The lid of a round steel glue tank, 152 mm outside, is held by four M8 eye bolts that swing outwards to open. Each bolt hinges on a 7.95 mm pin between two of these pieces, so 1,600 are needed a year. The pin's axis is level, 88 mm from the tank's axis; the eye is 9 mm wide and 18 mm across, the pair needs 10 mm between its inner faces, and the pin has 18.8 mm between head and clip. At the relief valve's full flow each bolt pulls straight up with 3 kN, and in the water test at 0.9 MPa with 4.1 kN.

Pin length settles the thickness: 10 mm plus two 4 mm plates is 18, which leaves 0.8 mm of play. Flat S235 cut by laser suits 1,600 a year without tooling, and it welds to the tank.

In the water test each plate carries 2.05 kN, 12.2 mm out from the wall, or 25 N m. The edge against the tank is 30 mm long, 20 below the pin and 10 above. A weld with a 3 mm throat runs the whole edge on the plate's outer face. On the inner face the same weld covers only the lowest 14 mm and stops 6 mm below the pin: its leg is 4.2 mm, and the bolt's eye stands only about 3 mm off the tank, so a full-length weld would foul the eye. Together the two welds then see about 47 MPa in bending. The lower outer corner is cut off at a slope, since little load passes there.

The hole is 8.5 mm, so laser tolerance and paint do not bind the pin. Around it at least 4.7 mm of metal remains, and the pin bears with 64 MPa. The outer corners are rounded to 2 mm for the hands that open the lid.

The model, in FreeCAD:

```python
"""Tank lug."""

from math import sqrt
import FreeCAD as App
import Part
from FreeCAD import Vector

TANK_D = 152
BOLT_R = 88
LUG_T = 4
LUG_GAP = 10
HINGE_PIN = 8
LUG_ROOT = sqrt((TANK_D / 2) ** 2 - (LUG_GAP / 2) ** 2) - BOLT_R
LUG_OUTLINE = [(LUG_ROOT, -20), (-4, -20), (9, -3), (9, 10), (LUG_ROOT, 10)]  # about the hinge

points = [Vector(x, y, 0) for x, y in LUG_OUTLINE]
outline = Part.makePolygon(points + points[:1])
lug = Part.Face(outline).extrude(Vector(0, 0, LUG_T))

corners = [e for e in lug.Edges
           if e.BoundBox.ZLength > LUG_T / 2 and e.CenterOfMass.x > LUG_ROOT + 1]
lug = lug.makeFillet(2, corners)
lug = lug.cut(Part.makeCylinder(HINGE_PIN / 2 + 0.25, LUG_T + 2, Vector(0, 0, -1)))

result = lug
Part.show(result)
```
